480 a year of the fixed half of a drone's direct-drive motor, which also closes the pod beneath it. Heights are above the pod's face, on the motor's axis.

- Pod: 110 mm outside, with a 2 mm wall. Four bosses in its mouth touch an 88 mm circle and hold M4 threads at 49.5 mm radius.
- Stator: 34 mm bore with a keyway 3.05 mm wide and 1.8 mm deep, from 19 to 39 mm, with windings down to 15 mm. It needs a stop against turning.
- Two sealed bearings, 28 x 12 x 8 mm, at 13 to 21 and 39 to 47 mm, on a 12 mm shaft. The shaft fixes their spacing.
- The spinning magnet ring is 100 mm across and starts at 10 mm.
- A potted speed controller with a flat top, 44 x 74 mm, hangs inside the pod on two M3 screws at 34 mm radius. It has to lose its heat through this part. Three phase wires pass through.
- Loads: 135 N along the axis, 8.5 N m peak torque.
- The pod's inside stays dry to IP67.

One piece has to align the bearings, hold the stator, seal the pod and cool the controller. All but the fins and holes are round, so I turn it from 6061 in two chuckings.

A central post takes both bearings inside and the stator outside, with 3 mm of wall between. Bearings and stator are bonded, not pressed, so nothing squeezes the bearings. The upper seat is 0.05 mm deeper than the shaft's spacing, and that bearing settles where the shaft puts it. A 3 mm cross pin keys the stator: 8.5 N m at 17 mm is 500 N, or 71 MPa in the pin.

The controller lies against a 3.5 mm floor. Around the rim, 28 slots, 4 mm wide and 6 mm deep, form cooling fins. They stop 2 mm short of the dry cup inside. The top is at 8.5 mm, 1.5 mm below the magnet ring. A spigot 1.5 mm deep centres the base in the pod.

Liquid gasket under the rim seals the base to the pod. The bearing bore is open below, and bearing seals alone don't withstand immersion, so the controller's top is bedded in liquid gasket too and closes the bore. Its screws go in with thread locker, and each phase wire has a silicone grommet in its 6 mm hole.

The model, in CadQuery:

```python
"""Motor base. z = 0 is the pod's middle, 30 mm below the pod's face. Stator and bearings slide on and are bonded, so that nothing squeezes the 28 H7 seats; the upper bearing sets where the shaft puts it."""

import math

import cadquery as cq

CLEAR = {3: 3.4, 4: 4.5, 5: 5.5, 6: 6.6}
LEAD = 0.5  # lead-in chamfers
DOWEL_FIT = 0.02  # the key's hole is reamed so much under size to hold it
POD_R = 55
POD_HALF = 30
BASE_BOLT_R, BASE_PILOT_R, BASE_CUP_R = 49.5, 44, 42
BASE_UNDER, BASE_TOP, BASE_SEAT = 35, 38.5, 34.5
FIN_COUNT, FIN_SLOT, FIN_ROOT_R, FIN_FLOOR = 32, 4, 46, 32.5
BEARING_D = 28
BEARING_W = 8
BEARING_Z = (43, 69)
END_FLOAT, KEY_D, KEY_L, KEY_Z = 0.05, 3, 6, 60
STATOR_BORE = 34
STATOR_Z = 49
ESC_SCREW_R = 34
ESC_SCREW_ANGLE = 40
PHASE_R = 34
PHASE_ANGLES = (-16, 0, 16)
PHASE_HOLE = 6
FIN_ANGLES = [k * 360 / FIN_COUNT for k in range(FIN_COUNT) if k * 360 / FIN_COUNT % 90 != 45]


def polar(r, angle):
    """The point (x, y) at a radius and an angle in degrees."""
    return r * math.cos(math.radians(angle)), r * math.sin(math.radians(angle))


def turned(*profile):
    """A half section through (r, z) points, revolved about z."""
    return cq.Workplane("XZ").polyline(profile).close().revolve(360, (0, 0, 0), (0, 1, 0))


BASE_TUBE_TOP = BEARING_Z[1] + BEARING_W
BASE_LIP, BASE_WAIST, BASE_SHOULDER_R = POD_HALF - 1.5, 25, 18.5

seat, pilot, post, floor = BEARING_D / 2 + 0.01, BASE_PILOT_R - 0.05, STATOR_BORE / 2 - 0.02, BEARING_Z[1] - END_FLOAT
body = turned(
    (seat + LEAD, BASE_UNDER), (BASE_CUP_R, BASE_UNDER), (BASE_CUP_R, BASE_LIP), (pilot - LEAD, BASE_LIP), (pilot, BASE_LIP + LEAD), (pilot, POD_HALF),
    (POD_R, POD_HALF), (POD_R, BASE_TOP - 1), (POD_R - 1, BASE_TOP), (BASE_SHOULDER_R, BASE_TOP), (BASE_SHOULDER_R, STATOR_Z), (post, STATOR_Z),
    (post, BASE_TUBE_TOP - LEAD), (post - LEAD, BASE_TUBE_TOP), (seat + LEAD, BASE_TUBE_TOP), (seat, BASE_TUBE_TOP - LEAD), (seat, floor),
    (BASE_WAIST / 2, floor), (BASE_WAIST / 2, BEARING_Z[0] + BEARING_W), (seat, BEARING_Z[0] + BEARING_W), (seat, BASE_UNDER + LEAD),
)

fin_slot = (
    cq.Workplane("XY", origin=(FIN_ROOT_R + 5, 0, FIN_FLOOR))
    .slot2D(10 + FIN_SLOT, FIN_SLOT)
    .extrude(10)
)
for a in FIN_ANGLES:
    body = body.cut(fin_slot.rotate((0, 0, 0), (0, 0, 1), a))

top = cq.Workplane("XY", origin=(0, 0, BASE_TOP))
body = (
    body.copyWorkplane(top)
    .polarArray(BASE_BOLT_R, 45, 360, 4)
    .cboreHole(CLEAR[4], 7.5, BASE_TOP - BASE_SEAT)
    .copyWorkplane(top)
    .pushPoints([polar(s * ESC_SCREW_R, ESC_SCREW_ANGLE) for s in (1, -1)])
    .hole(3)
    .copyWorkplane(top)
    .pushPoints([polar(PHASE_R, a) for a in PHASE_ANGLES])
    .hole(PHASE_HOLE)
)

# the stator's key
key = (
    cq.Workplane("YZ", origin=(-STATOR_BORE / 2, 0, KEY_Z))
    .circle((KEY_D - DOWEL_FIT) / 2)
    .extrude(KEY_L, both=True)
)

result = body.cut(key)
```
